Twelve arc magnets are glued to a motor's rotor in two rows. While the glue sets, neighbours in a row pull together and the two rows push apart. This part puts them in their places.

- Rotor core: 21.4 mm diameter. A 24 mm land at its front end stops the first row.
- Magnets: six to a row, each spanning 52°, 2.5 mm thick and 19 mm long.
- The rows stand 1 mm apart, and one is turned 10° against the other to smooth the torque.
- Glass tape is wound over the magnets afterwards, at 26.4 mm diameter, and must lie on them and not on this part.
- The part stays in the rotor for life, at 8,000 rpm, in a motor whose winding trips at 155 °C. It must not disturb the magnetic field.
- One a rotor, 2,000 a year.

Spacing by hand with loose shims would make the 10° offset depend on the fitter, so a single moulding sets both rows. Glass-filled PBT is stiff, non-magnetic and easy to mould in a two-plate tool.

A ring 1 mm thick parts the rows. It can't draw them together, so a collar slid on from the rear must press the second row against the ring, and the first against the land, until the glue sets. From each side stand six fingers, 4 mm long, one in each 8° gap between magnets, and the two sets are turned 10° apart. The fingers widen outward from 1.4 to 1.7 mm with the gap, leaving 0.05 mm to each magnet. They also taper toward their tips, so the magnets slide in and the part leaves the tool.

The 21.5 mm bore slips over the core. The outside is 26 mm, 0.2 mm a side under the tape. PBT lasts to about 130 °C, less than the winding's limit. I accept that because glue and tape hold the magnets once the rotor is built, and the tape keeps the cage in.

CAD program (FreeCAD, mm):

```python
"""Magnet cage. A ring between the two rows, with a finger in each gap of each row."""

from math import cos, lcm, radians, tan

import FreeCAD as App
import Part
from FreeCAD import Vector

STACK_AT, LAMINATIONS, LAMINATION_T = 23, 76, 0.5
STACK = LAMINATIONS * LAMINATION_T
SLOTS = 9
CORE_D = 21.4
MAGNET_T = 2.5
MAGNET_ARC = 52
MAGNET_LENGTH = 19
POLES = 6
SKEW = 180 / lcm(SLOTS, POLES)
CAGE_T, CAGE_FINGER, CAGE_PLAY = 1, 4, 0.05
CAGE_AT = STACK_AT + (STACK - CAGE_T) / 2
MAGNET_ROWS = [(CAGE_AT - MAGNET_LENGTH, -SKEW / 2), (CAGE_AT + CAGE_T, SKEW / 2)]  # start and turn


def ring(outside, inside, start, end):
    base = Vector(0, 0, start)
    outer = Part.makeCylinder(outside / 2, end - start, base)
    return outer.cut(Part.makeCylinder(inside / 2, end - start, base))


CAGE_BORE, CAGE_D = CORE_D + 2 * CAGE_PLAY, CORE_D + 2 * MAGNET_T - 0.4

half_gap = radians(180 / POLES - MAGNET_ARC / 2)
slope = tan(half_gap)


def finger_outline(z, inset=0):
    """The finger's section at that height, with every side moved in by the inset."""
    flank = [
        (r, r * slope - CAGE_PLAY - inset / cos(half_gap))
        for r in (CAGE_BORE / 2 + 0.05 + inset, CAGE_D / 2 - 0.1 - inset)
    ]
    points = [Vector(x, -y, z) for x, y in flank] + [Vector(x, y, z) for x, y in flank[::-1]]
    return Part.makePolygon(points + points[:1])


cage = ring(CAGE_D, CAGE_BORE, 0, CAGE_T)
fingers = []
for (_, angle), z, way in zip(MAGNET_ROWS, (0, CAGE_T), (-1, 1)):
    tip = finger_outline(z + way * CAGE_FINGER, CAGE_FINGER * tan(radians(0.8)))
    finger = Part.makeLoft([finger_outline(z), tip], True, True)
    for i in range(POLES):
        turn = angle + 180 / POLES + i * 360 / POLES
        fingers.append(finger.rotated(Vector(0, 0, 0), Vector(0, 0, 1), turn))

result = cage.multiFuse(fingers).removeSplitter()
Part.show(result)
```
